A tray for welding spares hangs on the side of a robot's stand, held by an upright bracket at each end. This is the bracket for one end.

Take the stand's face and the tray's underside as datums. The tray is 760 mm long and 656 mm deep, starts 5 mm from the stand, and has a rim 68 mm high. The end rim has four 9 mm holes, 52 mm up, at 42, 180, 318 and 456 mm from the stand.

The stand has a column of three M10 studs, 105, 290 and 475 mm up. They lie 30 mm in from the tray's end, behind the tray, and may be several millimetres out sideways.

The tray carries 60 kg and weighs 26 kg itself; each bracket takes half. An emergency stop of the robot's carriage can add an 800 N pull away from the stand. The tray is lifted on and off by crane or by hand. 25 a year.

Half the tray is 43 kg, or 420 N, and it acts about 333 mm out from the stand: 140 N m. Between the top and bottom studs, 370 mm apart, that is a pull of 380 N. The stop adds 800 N, mostly on the lowest stud: 28 N m at the fold, 35 mm away, or 74 MPa over 100 mm of a 4.8 mm S235 plate.

The plate lies flat on the tray's end rim, 480 mm deep at the base, and takes all four M8 screws. From the top of the rim it slopes back to 175 mm at a height of 520 mm, which leaves the tray open for loading.

Its edge at the stand is folded into a 70 mm flange that turns in behind the tray, with the studs on its middle line. The three slots are 26 × 11 mm and lie level, so they allow 7.5 mm of error each way.

Two eyes of 32 × 22 mm, one high and one low, take hooks or shackles for lifting. A strap goes through a shackle, never straight through an eye: the laser-cut edge of the 4.8 mm plate could cut it under load. It is laser cut, folded and painted.

The model, in CadQuery:

```python
"""Front gusset. The origin is the foot of the outer corner."""

import cadquery as cq

BRACKET = 4.76
BEND = 1.25  # inside radius, in thicknesses
CORNER_GAP = 0.5
CLEAR = {5: 5.5, 6: 6.6, 8: 9, 10: 11, 12: 13.5}
TRAY_W = 656
TRAY_H = 68
TRAY_T = BRACKET
SLOT_L = 26
SLOT_W = 11
GUSSET_H, GUSSET_BASE, GUSSET_TOP, GUSSET_FLANGE = 520, 480, 175, 70
GUSSET_Y = TRAY_W / 2 + CORNER_GAP + TRAY_T
GUSSET_SCREW_YS, GUSSET_SCREW_Z = [GUSSET_Y - 42 - 138 * i for i in range(4)], 52
GUSSET_EYES, GUSSET_EYE = ((-152, 490), (-432, 105)), (32, 22)
GUSSET_SLOT_ZS = (105, 290, 475)


def set_back(t):
    """From a flange's outer face to the start of its bend."""
    return (BEND + 1) * t


back = set_back(TRAY_T)
web = (
    cq.Workplane("YZ")
    .polyline([(0, 0), (0, GUSSET_H), (-GUSSET_TOP, GUSSET_H), (-GUSSET_BASE, TRAY_H), (-GUSSET_BASE, 0)])
    .close()
    .pushPoints(GUSSET_EYES)
    .slot2D(*GUSSET_EYE, 90)
    .pushPoints([(y - GUSSET_Y, GUSSET_SCREW_Z) for y in GUSSET_SCREW_YS])
    .circle(CLEAR[8] / 2)
    .extrude(-TRAY_T)
)
flange = (
    cq.Workplane("XY")
    .box(GUSSET_FLANGE, TRAY_T, GUSSET_H, centered=False)
    .translate((-GUSSET_FLANGE, -TRAY_T, 0))
)
slots = (
    cq.Workplane("XZ")
    .pushPoints([(-GUSSET_FLANGE / 2, z) for z in GUSSET_SLOT_ZS])
    .slot2D(SLOT_L, SLOT_W)
    .extrude(TRAY_T)
)

result = (
    web.union(flange)
    # the bend, outside and inside
    .edges("|Z")
    .edges(cq.selectors.NearestToPointSelector((0, 0, GUSSET_H / 2)))
    .fillet(back)
    .edges("|Z")
    .edges(cq.selectors.NearestToPointSelector((-TRAY_T, -TRAY_T, GUSSET_H / 2)))
    .fillet(back - TRAY_T)
    .cut(slots)
)
```
